A walking robot's leg hangs from a yaw servo and swings sideways on a roll axis. This link connects them. Datum: centre of the yaw horn's lower face; y along the roll axis, z down.

- Yaw horn: 17 mm diameter, four M2 threads on a 13.5 mm circle at 45°, 7.8 mm hub.
- Round the horn, a steel shim of 17 bore and 24 outside diameter presses on this link's upper face and carries weight and tilt.
- The roll axis crosses the yaw axis below the datum. Its servo horn faces y = -40 and an idler disc y = 18.1. Both have 7.8 mm pilots and threads on the same circle; the disc has two, on the side away from the yaw horn.
- The leg between them swings from -15 to 60° about the roll axis. Its fork reaches 17 mm sideways and 10 mm upward from that axis, with a round top of 10 mm radius about the point where the axes cross. The servo block inside the fork runs along the roll axis and reaches 12.5 mm upward, up to 10.5 mm to either side.
- Keep the leg short.
- Load: 0.7 N m about the roll axis.
- 200 a year.

Height first: the leg's corner swings at √(17² + 10²) = 19.7 mm, and at 60° it passes right under the web. I put the roll axis 22 mm below the horn face, which leaves 20.5 mm inside and 0.8 mm clear.

The yoke is a long U in 1.5 mm 5052-H32, laser-cut and bent, 58.1 mm between its legs. Four countersunk screws hold the web to the yaw horn, and two hold each leg. The web is 21 mm wide, but round the yaw axis it swells to a 24.8 mm disc, so the shim is backed over its whole face.

Short lips along both edges stiffen the web. They stop near the yaw axis, where the leg swings past. There the bare web takes the twist: 700 / (21 × 1.5² / 3) = 44 MPa, about half of yield in shear.

CAD program (build123d, mm):

```python
"""Hip yoke. Hangs upside down on the hip yaw horn."""

import math
from build123d import *

AXES = {"x": (1, 0, 0), "y": (0, 1, 0), "z": (0, 0, 1)}
UP = (0, 0, 1)
BOTH = (-1, 1)
ON_BASE = (Align.CENTER, Align.CENTER, Align.MIN)
T = 1.5  # brackets; the inside radius of every bend is one thickness
M2_CLEAR = 2.4
M2_SINK = 4.5
REAR_BOSS = 11.4
HORN_FACE = 15.5
HORN_PCD = 13.5
PILOT_D = 8
HORN_HOLE = HORN_PCD / 2 * math.sin(math.radians(45))
HORN_HOLES = [(x * HORN_HOLE, y * HORN_HOLE) for y in (1, -1) for x in (1, -1)]
WIDE = 10.5  # half the width of holders and yokes
ROLL_Y = 24.5  # from the yaw axis to the middle of the roll servo
POST_Y = 12.5
YOKE_H, YOKE_TIP = 22, 10.5
YOKE_FRONT = ROLL_Y + HORN_FACE
YOKE_BACK = POST_Y + T + HORN_FACE - REAR_BOSS
YOKE_LIPS, YOKE_LIP_H = ((-36, -14), (9, 15)), 6.5
THRUST_R = 12.4


def plane(axis, at):
    """The plane square to an axis. Sketches on it read (y, z), (x, z) or (x, y)."""
    return {"x": Plane.YZ.offset(at), "y": Plane.XZ.offset(-at), "z": Plane.XY.offset(at)}[axis]


def outline(points):
    """A polygon; a third number rounds that corner."""
    with BuildSketch() as sketch:
        Polygon(*[p[:2] for p in points], align=None)
        for u, v, radius in [p for p in points if len(p) == 3 and p[2]]:
            fillet(sketch.vertices().sort_by_distance((u, v, 0))[0], radius)
    return sketch.sketch


def symmetric(half):
    """A polygon from its right half."""
    return outline(half + [(-p[0], *p[1:]) for p in reversed(half) if p[0]])


def rect(u0, u1, v0, v1, radius=0):
    return outline([(u0, v0, radius), (u1, v0, radius), (u1, v1, radius), (u0, v1, radius)])


def wall(axis, start, end, shape, mode=Mode.ADD):
    """Extrudes a sketch along an axis."""
    with BuildSketch(plane(axis, start)) as sketch:
        add(shape)
    extrude(sketch.sketch, amount=end - start, dir=AXES[axis], mode=mode)


def bend(corner, one, other, length, t=T):
    """A right-angle bend. The two walls run from its sharp outside corner, and begin 2 t from it."""
    one, other = Vector(one), Vector(other)
    with BuildSketch(Plane(Vector(corner) + (one + other) * 2 * t, x_dir=-one, z_dir=one.cross(other))) as section:
        Circle(2 * t)
        Circle(t, mode=Mode.SUBTRACT)
        Rectangle(2 * t, 2 * t, align=Align.MIN, mode=Mode.INTERSECT)
    extrude(section.sketch, amount=length / 2, both=True)


def point(axis, at, spot):
    u, v = spot
    return {"x": (at, u, v), "y": (u, at, v), "z": (u, v, at)}[axis]


def holes(axis, start, end, spots, d, sunk=False):
    """Holes from start to end along an axis, countersunk for M2 at start if sunk."""
    out = Vector(AXES[axis]) * math.copysign(1, start - end)
    with Locations(*[Plane(point(axis, start, spot), z_dir=out).location for spot in spots]):
        Cylinder(d / 2, abs(end - start), align=(Align.CENTER, Align.CENTER, Align.MAX), mode=Mode.SUBTRACT)
        if sunk:
            Cone(d / 2, M2_SINK / 2, (M2_SINK - d) / 2, align=(Align.CENTER, Align.CENTER, Align.MAX), mode=Mode.SUBTRACT)


def horn_seat(axis, start, end, centre=(0, 0), toward=None):
    """Pilot hole and countersunk holes for a horn or idler disc: all four, or the two that lie toward +v or -v."""
    holes(axis, start, end, [centre], PILOT_D)
    holes(axis, start, end, [(centre[0] + u, centre[1] + v) for u, v in HORN_HOLES if not toward or v * toward > 0], M2_CLEAR, sunk=True)


def leg_yoke(lipped_sides):
    """Spans the leg's servo block along the roll axis. Origin: where roll and yaw axes cross, 22 below the yaw horn's lower face; z points down."""
    front, back, root = -YOKE_FRONT - T, YOKE_BACK + T, 2 * T - YOKE_H
    wall("z", -YOKE_H, T - YOKE_H, rect(-WIDE, WIDE, front + 2 * T, back - 2 * T))
    for y, way in ((front, 1), (back, -1)):
        bend((0, y, -YOKE_H), (0, way, 0), UP, 2 * WIDE)
        wall("y", y, y + way * T, symmetric([(WIDE, root), (WIDE, YOKE_TIP, 1.5)]))
        horn_seat("y", y, y + way * T, toward=1)
    for s in lipped_sides:
        for y0, y1 in YOKE_LIPS:
            bend((s * (WIDE + 2 * T), (y0 + y1) / 2, -YOKE_H), (-s, 0, 0), UP, y1 - y0)
            wall("x", s * (WIDE + T), s * (WIDE + 2 * T), outline([(y0, root), (y1, root), (y1, YOKE_LIP_H - YOKE_H, 1), (y0, YOKE_LIP_H - YOKE_H, 1)]))


with BuildPart() as yoke:
    leg_yoke(BOTH)
    with Locations((0, 0, -YOKE_H)):  # backs the shim round the yaw horn
        Cylinder(THRUST_R, T, align=ON_BASE)
    horn_seat("z", T - YOKE_H, -YOKE_H)

result = yoke.part
```
